A spraying drone needs a shelf for its electronics inside a sealed bay, above a 44 V distribution board with live sockets. From the bay's centre, with y toward the rear, it rests on four plastic posts at (±59, ±102) mm, each about 6 mm across and piloted for a 2.9 mm screw; taller posts for the lid stand 157 mm out on the same bearings. It carries a controller of 48 x 72.6 mm at the centre, a power module of 34 x 53 mm at x = -56 and a radio of 44 x 58 mm at x = +60, about 0.2 kg in all and held by foam tape, whose leads come up from below to plugs on their front and rear ends; 3,000 are needed a year.

The shelf hangs over live sockets, so I want an insulator that is stiff as a flat sheet. Phenolic laminate 2 mm thick does that, and 0.2 kg on four posts hardly loads it. At 3,000 a year a CNC router cuts the outline and holes without any special tooling. A laser would char the edges, and char conducts, just where the leads pass.

The plate is 176 mm wide and 226 mm long, and narrows to 136 mm at its ends. The three units need a solid band across the middle. Two openings of 116 x 40 mm, centred 76 mm before and behind the centre, leave a band 112 mm wide, and bring the leads up near the plugs. Their corners have a 10 mm radius, which leaves about 8 mm of sheet beside each 3.4 mm screw hole. The outer corners are rounded by 8 mm.

The part in FreeCAD (millimetres):

```python
"""Deck."""

import math
import FreeCAD as App
import Part
from FreeCAD import Vector

M3_CLEAR = 3.4
DECK_SCREW_R = 118
DECK_T = 2
DECK_SLOT_Y = 76


def polar(radius, degrees):
    return radius * math.cos(math.radians(degrees)), radius * math.sin(math.radians(degrees))


DIAGONALS = (60, 120, 240, 300)
DECK_SCREWS = [polar(DECK_SCREW_R, a) for a in DIAGONALS]


def both_sides(half):
    """A polygon from its +x half, which is listed toward +y."""
    return [*half, *[(-x, y) for x, y in reversed(half)]]


def round_corners(plate, radius):
    """Fillet the upright edges of a plate."""
    upright = [e for e in plate.Edges if e.BoundBox.ZLength > DECK_T / 2]
    return plate.makeFillet(radius, upright)


points = [Vector(x, y, 0) for x, y in both_sides([(68, -113), (88, -45), (88, 45), (68, 113)])]
plan = Part.Face(Part.makePolygon(points + points[:1]))
deck = round_corners(plan.extrude(Vector(0, 0, DECK_T)), 8)

cuts = []
for y in (DECK_SLOT_Y, -DECK_SLOT_Y):
    slot = Part.makeBox(116, 40, DECK_T, Vector(-116 / 2, y - 40 / 2, 0))
    cuts.append(round_corners(slot, 10))  # leads come up here
for x, y in DECK_SCREWS:
    cuts.append(Part.makeCylinder(M3_CLEAR / 2, DECK_T, Vector(x, y, 0)))

result = deck.cut(cuts)
Part.show(result)
```
